- Holds the 48 V switchgear inside a sealed vehicle body, 1.2 kg in all.
- Datum: the panel's centre; X forward, Y left.
- Carried by two cross tubes, 25 wide, centred on X ±54.4. Each has M5 rivet nuts at Y ±148; the panel rests on their heads, 10 across and 1.5 above the tubes.
- M4 fixings of the units (M4 x 8 screws, through feet 3 thick):
  - converter: ±63, -108
  - main fuse: ±53, -56
  - relay: 22 and 70, -18
  - contactor: -63 and 3, 0
  - resistor: 22 and 70, 16
  - distribution block: ±72, 54
  - fuse box: ±53, 108
- Room: X ±95, since the battery is lowered past it; Y ±187, since the panel passes between the body's top rails.
- The units are fitted on the bench, and the panel goes in from above. Nobody can reach under it afterwards.
- Shaken by driving on rough ground. Needed: 20 a year.

Nobody can hold a nut under this panel once it is in, so every unit screws into the plate itself. That sets the thickness: 4 mm gives an M4 thread more than five turns, enough for units of 0.3 kg or less.

The plate is 160 x 324. The length leaves 8 mm outside the distribution block's screws and stays clear of the battery's path; the width reaches 14 mm past the tubes' threads. The four fixing holes are 6.5 mm for M5, because the tubes belong to a welded frame and won't be exactly on pitch.

It stays flat, with 8 mm corner radii and no folds: four rivet nut heads carry it near its corners, and over the 296 mm between them it sags only about 0.1 mm under 1.7 kg, its own weight included. The units' screws end 1 mm below the plate, 0.5 mm above the tubes, so none may be longer than M4 x 8. 5052-H32 sheet is laser-cut, then drilled and tapped for the fourteen M4 threads. It needs no paint inside a sealed body.

CAD program (CadQuery, mm):

```python
"""Power panel."""

import math
import cadquery as cq


def cos(degrees):
    return math.cos(math.radians(degrees))


def corners(dx, dy, x=0, y=0):
    """The four corners of a hole pattern dx by dy."""
    return [(x + a * dx / 2, y + b * dy / 2) for a in (-1, 1) for b in (-1, 1)]


CLEAR = {2: 2.4, 3: 3.4, 4: 4.5, 5: 5.5, 6: 6.6, 8: 9, 10: 11}
MEMBER_HOLE_Y = 148
AXLE_PITCH = 450
AXLES_X = (AXLE_PITCH, 0, -AXLE_PITCH)
ARM_L = 120.1
ARM_ANGLE = 49
PIVOT_DX = ARM_L * cos(ARM_ANGLE)
TAIL_MEMBER_X = -480
CROSS_MEMBERS_X = (*(x + PIVOT_DX for x in AXLES_X), TAIL_MEMBER_X)
PLATE_T = 4
PLATE_WIDTH = 324
PANEL_L = 160
UNITS = {
    "drive": ((100, 170, 45), corners(70, 186), [(110, 0), (0, 0), (-110, 0)]),
    "chopper": ((180, 40, 30), [(-98, 0), (98, 0)], [(0, 0)]),
    "24 V": ((110, 54, 32), [(-63, 0), (63, 0)], [(0, -108)]),
    "12 V": ((110, 54, 32), [(-63, 0), (63, 0)], [(130, 30)]),
    "live": ((90, 50, 30), [(-53, 0), (53, 0)], [(0, 108)]),
    "branches": ((70, 44, 26), [(-43, 0), (43, 0)], [(-20, 30)]),
    "fuse": ((90, 30, 30), [(-53, 0), (53, 0)], [(0, -56)]),
    "contactor": ((50, 50, 56), [(-33, 0), (33, 0)], [(-30, 0)]),
    "resistor": ((34, 16, 15), [(-24, 0), (24, 0)], [(46, 16)]),
    "relay": ((34, 28, 26), [(-24, 0), (24, 0)], [(46, -18)]),
    "block": ((130, 38, 30), [(-72, 0), (72, 0)], [(0, 54)]),
    "computer": ((170, 130, 55), corners(186, 100), [(95, -70)]),
    "switch": ((110, 70, 28), [(-63, 0), (63, 0)], [(120, 100)]),
    "radio": ((110, 70, 26), [(-63, 0), (63, 0)], [(-140, 100)]),
    "gnss": ((70, 60, 22), [(-43, 0), (43, 0)], [(-10, 100)]),
    "receiver": ((44, 30, 15), [(-29, 0), (29, 0)], [(-140, 25)]),
}
ON_PANEL = ["24 V", "live", "fuse", "contactor", "resistor", "relay", "block"]


def unit_screws(kinds):
    """The fixing holes of those units on their plate."""
    return [(x + u, y + v) for kind in kinds for x, y in UNITS[kind][2] for u, v in UNITS[kind][1]]


PANEL_SCREWS = corners(CROSS_MEMBERS_X[2] - TAIL_MEMBER_X, 2 * MEMBER_HOLE_Y)

result = (
    cq.Workplane("XY")
    .box(PANEL_L, PLATE_WIDTH, PLATE_T, centered=(True, True, False))
    .edges("|Z")
    .fillet(8)
    .faces(">Z")
    .workplane(origin=(0, 0, 0))
    .pushPoints(PANEL_SCREWS)
    .hole(CLEAR[5] + 1)
    .faces(">Z")
    .workplane(origin=(0, 0, 0))
    .pushPoints(unit_screws(ON_PANEL))
    .hole(4)
)
```
